- When a carriage is taken out of its rail, this piece stops one row of guide balls from falling out. In the rail it must touch nothing that moves past it.
- Measured from the carriage's centre line, all at the balls' height: 6.35 mm balls have their centres at x 30.5. The rail has a slot 2 mm high that ends at x 36.
- The plastic end caps' outer faces are 99 mm apart. Each has a groove 1 mm wide and 1.4 mm deep, running inward to a 1 mm square pocket at x 27.4, 2.5 mm deep from the face. Behind the groove a tongue of the cap, 1.5 mm high, reaches out to x 34.6.
- Flat wipers cover those faces, so nothing may stand proud.
- It is fitted by hand after the balls. Grease and dust.
- 800 pieces a year.

A wire fits the 2 mm slot and needs no screws. I use 0.8 mm stainless 304, hard drawn, so it springs over the caps and won't rust where the grease wears thin.

The long run lies at x 35.2. Its outer side is at 35.6, 0.4 mm short of the slot's end. Its inner side is at 34.8, 0.2 mm outside the caps' tongues. The balls reach 33.7, so they roll free by 1.1 mm in use. Out of the rail they can move only that far.

Each end turns inward for 7.8 mm along the cap's groove, then back 2 mm into the pocket as a hook. The tip ends 2.4 mm deep, just off the pocket's floor. The legs' outer sides are 99 mm apart, flush with the caps, so the wipers lie flat.

All bends have a centre-line radius of 1.3 mm, and one bending set-up makes the whole piece.

The model, in build123d:

```python
"""Ball retainer.

The long run lies on x = 0, which is x 35.2 from the carriage's centre line.
y = 0 is the balls' height, and z runs along the rail from the carriage's middle.
"""

from build123d import *

WIRE_D = 0.8
WIRE_LEG = 7.8
WIRE_HOOK = 2
WIRE_R = 1.3
CARRIAGE_L = 75
CAP_T = 12
CAP_FACE = CARRIAGE_L / 2 + CAP_T

z = CAP_FACE - WIRE_D / 2
with BuildPart() as wire:
    with BuildLine(Plane.XZ) as path:
        FilletPolyline((-WIRE_LEG, WIRE_HOOK - z), (-WIRE_LEG, -z), (0, -z), (0, z), (-WIRE_LEG, z), (-WIRE_LEG, z - WIRE_HOOK), radius=WIRE_R)
    with BuildSketch(Plane(origin=(-WIRE_LEG, 0, WIRE_HOOK - z))):
        Circle(WIRE_D / 2)
    sweep(path=path.wire())

result = wire.part
```
